A 3 L waste bottle stands on the bench to the left of a pump's case. When someone lifts the case, this part has to take the bottle along; on the bench it must carry nothing.

Measure outward from the case's wall and up from the bench.

- **Bottle:** its axis is 96 mm out. A pocket under the rim opens downward, centred 12.5 out. It is 43 x 7.5 mm at its mouth, 222 high, about 41 x 2.7 at 230, and 40.6 x 2.5 at its ceiling, 243 high. The bottle is lowered on from above, with the pocket out of sight. At 111 high its side is 24.5 out.
- **Wall:** upright plastic, with M4 screws at 130 and 198 high, in line with the bottle's axis.

Load: a full bottle of 3.8 kg, taken twice, is 3.8 x 9.81 x 2 = 75 N on its axis. Waste may drip on it, and it is wiped with ethanol. 1,500 a year.

A strip of 2 mm stainless steel, 40 mm wide, does this with three bends. It is laser cut, and 304 stands drips and ethanol without a coating.

The upper end steps out from the wall and rises as a tongue into the pocket. It stops at 241.5 mm, so 1.5 mm stays free while the bottle stands on the bench. Its corners are cut off, 5 mm wide and 10 high, which leaves a 30 mm tip that finds the pocket unseen.

The bottle hangs outside the tongue and swings its lower part toward the case. The strip's lower end is bent out 24.5 mm to meet it, and takes 75 x (96 - 12.5) / 131 = 48 N.

The strip is weakest at the upper screw's 4.5 mm hole. There, 75 x 11.5 + 48 x 43.5 = 2,950 N·mm on 23.7 mm³ gives about 125 MPa, against a yield strength of about 205.

CAD program (OpenSCAD, mm):

```openscad
// Bottle holder, drawn lying on its back: y is up from the bench, z is out from the case's wall.

$fn = 96;
eps = 0.1;

SHEET = 2;
JAR_OUT = 96;
JAR_H = 246;
JAR_BOTTOM_D = 136;
JAR_TOP_D = 150;
RIM_H = 24;
HOOK_W = 40;
HOOK_OUT = 12.5;
HOOK_TOP = 241.5;
HOOK_POINT = [5, 10];
HOLDER_TOP = 216;
HOLDER_LOW = 110;
HOLDER_ZS = [130, 198];
HOLDER_REACH = JAR_OUT - (JAR_BOTTOM_D + (JAR_TOP_D - JAR_BOTTOM_D) * (HOLDER_LOW + SHEET / 2) / (JAR_H - RIM_H)) / 2;
BEND_R = 1.5 * SHEET; // to the middle of the sheet

function arc(c, r, from, to) =
    let (n = $fn / 4)
    [for (i = [0:n]) let (a = from + (to - from) * i / n) c + r * [cos(a), sin(a)]];

// The holder's middle line of (y, z), moved sideways by o.
function holder_side(o) = concat(
    [[HOLDER_LOW - o, HOLDER_REACH]],
    arc([HOLDER_LOW + BEND_R, SHEET / 2 + BEND_R], BEND_R + o, 180, 270),
    arc([HOLDER_TOP - BEND_R, SHEET / 2 + BEND_R], BEND_R + o, 270, 360),
    arc([HOLDER_TOP + BEND_R, HOOK_OUT - BEND_R], BEND_R - o, 180, 90),
    [[HOOK_TOP, HOOK_OUT - o]]
);

function reversed(points) = [for (i = [len(points) - 1:-1:0]) points[i]];

// A strip along x, bent along its middle line, one thickness in radius.
module folded(width, t) {
    rotate([90, 0, 90])
        linear_extrude(width, center = true)
            polygon(concat(holder_side(t / 2), reversed(holder_side(-t / 2))));
}

// What is cut from the tongue's end, so that it finds the bottle's pocket.
module hook_corners(top) {
    over = eps * HOOK_POINT;
    x = HOOK_W / 2;
    for (side = [0, 1])
        mirror([side, 0, 0])
            translate([0, 0, HOOK_OUT - SHEET])
                linear_extrude(2 * SHEET)
                    polygon([
                        [x + over[0], top + over[1]],
                        [x - HOOK_POINT[0] - over[0], top + over[1]],
                        [x + over[0], top - HOOK_POINT[1] - over[1]]
                    ]);
}

difference() {
    folded(HOOK_W, SHEET);
    hook_corners(HOOK_TOP);
    for (z = HOLDER_ZS)
        translate([0, z, -eps])
            cylinder(d = 4.5, h = SHEET + 2 * eps);
}
```
